This yoke turns the swing of a link into the straight push of a position sensor's rod. A 3 mm pin in the link crosses the rod's horizontal axis and moves on a radius of 156 mm, starting straight above its pivot and swinging 5.8°; from the pin's centre, the rod's M3 end begins 12 mm away along the axis and takes a locknut, and the link's face lies 6 mm to one side. The load is only the friction of a 2 g sensor core, but lost motion shows in the reading; 300 a year, in clean indoor air.

Over 5.8° the pin travels 156 x sin 5.8° = 15.8 mm along the axis and drops 156 x (1 - cos 5.8°) = 0.8 mm. The yoke must follow the first and ignore the second.

So it has an upright slot, 3.05 mm wide for the 3 mm pin and 5.05 mm long. That allows 1 mm up or down and only 0.05 mm of lost motion along the rod.

The body is turned from 303 bar to 7.8 mm diameter, which leaves about 1.4 mm beside the slot's ends and 2.1 mm to the link's face. The slot is milled afterwards.

Toward the rod it steps down to 5 mm and ends 18 mm from the pin, with an M3 thread 8 mm deep. The rod enters 6 mm, so its length can be adjusted before the nut locks it. Beyond the slot are a 5.5 mm neck and a plain tail.

The model, in build123d:

```python
"""Sensor yoke. The origin is the slot's centre, where the pin starts; z runs along the horizontal axis toward the rod, and x points up."""

from build123d import *

Z = Vector(0, 0, 1)
ADD = Mode.ADD
CUT = Mode.SUBTRACT


def raised(seats, by):
    return [s * Pos(0, 0, by) for s in seats]


PITCH = {1.6: 0.35, 2: 0.4, 2.5: 0.45, 3: 0.5, 4: 0.7, 5: 0.8, 6: 1, 8: 1.25}
YOKE_L = 18
YOKE_SLOT = 3.05
YOKE_NECK = (5.5, (-9, -5))


def rounds(seats, d, z0, z1, mode=ADD):
    with Locations(*raised(seats, (z0 + z1) / 2)):
        Cylinder(d / 2, abs(z1 - z0), mode=mode)


def bores(seats, d, z0, z1):
    rounds(seats, d, z0, z1, CUT)


def taps(seats, d, depth):
    """Blind tapped holes, drilled three pitches past the thread."""
    bores(seats, d, -depth, 0.5)
    bores(seats, round(d - PITCH[d], 1), -depth - 3 * PITCH[d], -depth)


def outline(*corners):
    """A closed sketch through (u, v) or (u, v, corner radius)."""
    with BuildSketch(mode=Mode.PRIVATE) as sketch:
        Polygon(*[c[:2] for c in corners], align=None)
        for c in corners:
            if len(c) > 2 and c[2] > 0:
                fillet(sketch.vertices().sort_by_distance((*c[:2], 0))[0], c[2])
    return sketch.sketch


def slot(a, b, width):
    with BuildSketch(mode=Mode.PRIVATE) as sketch:
        SlotCenterPoint(((a[0] + b[0]) / 2, (a[1] + b[1]) / 2), b, width)
    return sketch.sketch


def prism(sketch, plane, a, b, taper=0):
    """The sketch on the plane, drawn from height a to b, narrowing toward b."""
    face = sketch.face() if sketch.face().normal_at().Z > 0 else -sketch.face()
    solid = Solid.extrude_taper(face, Z * abs(b - a), taper) if taper else Solid.extrude(face, Z * abs(b - a))
    return plane.offset(a) * (solid if solid.center().Z * (b - a) > 0 else solid.mirror(Plane.XY))


def side(sketch, y0, y1, mode=ADD, taper=0):
    add(prism(sketch, Plane.XZ, -y0, -y1, taper), mode=mode)


def turned(*profile, mode=ADD):
    revolve(Plane.XZ * outline(*profile), Axis.Z, mode=mode)


neck, (cap, body) = YOKE_NECK
with BuildPart() as yoke:
    turned((0, -17), (3.4, -17), (3.9, -16.5), (3.9, cap), (neck / 2, cap), (neck / 2, body), (3.9, body), (3.9, 8), (2.5, 9), (2.5, YOKE_L), (0, YOKE_L))
    side(slot((-1, 0), (1, 0), YOKE_SLOT), -5, 5, CUT)
    taps([Pos(0, 0, YOKE_L)], 3, 8)

result = yoke.part
```
